- Holds up the returning run of a mower's rubber track, about 100 N of it, plus slap and trapped stones.
- Datum: the roller's middle plane and axis.
- Two sealed ball bearings, 20 × 47 × 14 mm, on a fixed axle. Their outer faces lie 50 mm to each side; the outer rings turn.
- Support plates stand 65 mm to each side and rise 22 mm above the axis. The track must pass clear above them; the axle's height can follow the roller.
- The track is 180 mm wide. Two rows of guide teeth, 24 mm high, hang from its inside. They reach 35 mm to each side at the root and 26 mm at the tip.
- Track speed up to 1.4 m/s, in mud, water and summer heat.
- 800 a year; depots replace bearings.

The guide teeth decide the shape: two treads with a deep waist between them. The treads start 38 mm from the middle, 3 mm clear of the teeth, and end at 56, inside the support plates.

A radius of 52 mm carries the track 30 mm above the plates. It also leaves room under the 24 mm teeth, whose tips pass 6 mm over the waist's 22 mm radius and 2 mm over its rising ends. The flanks lean by 8 degrees, so a tooth that wanders is guided back.

I choose ductile iron. It stands stones, and it expands much like the steel bearings, so their seats stay tight when warm. The seats are turned to 46.98 mm for a press fit, 14 mm deep against a shoulder.

Sand casting suits 800 a year. A core leaves the 32 mm bore between the seats, so turning removes little there.

The model, in CadQuery:

```python
"""Top roller."""

import math
import cadquery as cq


def tand(angle):
    return math.tan(math.radians(angle))


LEAD_IN = 0.5
TOP_R = 52
BEARING_D = 47
BEARING_W = 14
HUB_HALF = 50
HUB_BORE = 32
SEAT = HUB_HALF - BEARING_W
HOUSING_D = BEARING_D - 0.02  # the outer rings turn, so they are tight: N7
TREAD_IN, TREAD_OUT, TREAD_T, WAIST_R = 38, 56, 8, 22
FLANK_R, FLANK_DRAFT = 32, 8


def turn(profile):
    """Revolves (radius, height) corners about the plane's second axis."""
    return cq.Workplane("XZ").polyline(profile).close().revolve(360, (0, 0, 0), (0, 1, 0))


def hub_inside():
    """Half of the bore of a wheel, from the hub's face inward."""
    return [(HOUSING_D / 2 + LEAD_IN, HUB_HALF), (HOUSING_D / 2, HUB_HALF - LEAD_IN), (HOUSING_D / 2, SEAT), (HUB_BORE / 2, SEAT)]


def both_ends(half):
    """A profile that is the same on both sides of z = 0."""
    return [*half, *((x, -z) for x, z in half[::-1])]


def roller_flank(r):
    """The cast waist and the flank that faces the guide teeth."""
    return [(WAIST_R, 20), (FLANK_R, TREAD_IN - (r - FLANK_R) * tand(FLANK_DRAFT)), (r, TREAD_IN)]


r = TOP_R

result = (
    turn(both_ends([*roller_flank(r), (r, TREAD_OUT - 1), (r - 1, TREAD_OUT), (r - TREAD_T, TREAD_OUT), (r - TREAD_T, HUB_HALF), *hub_inside()]))
    # the corners of the waist and the flanks
    .edges("%CIRCLE")
    .filter(lambda e: round(e.radius(), 3) in (WAIST_R, FLANK_R))
    .fillet(6)
)
```
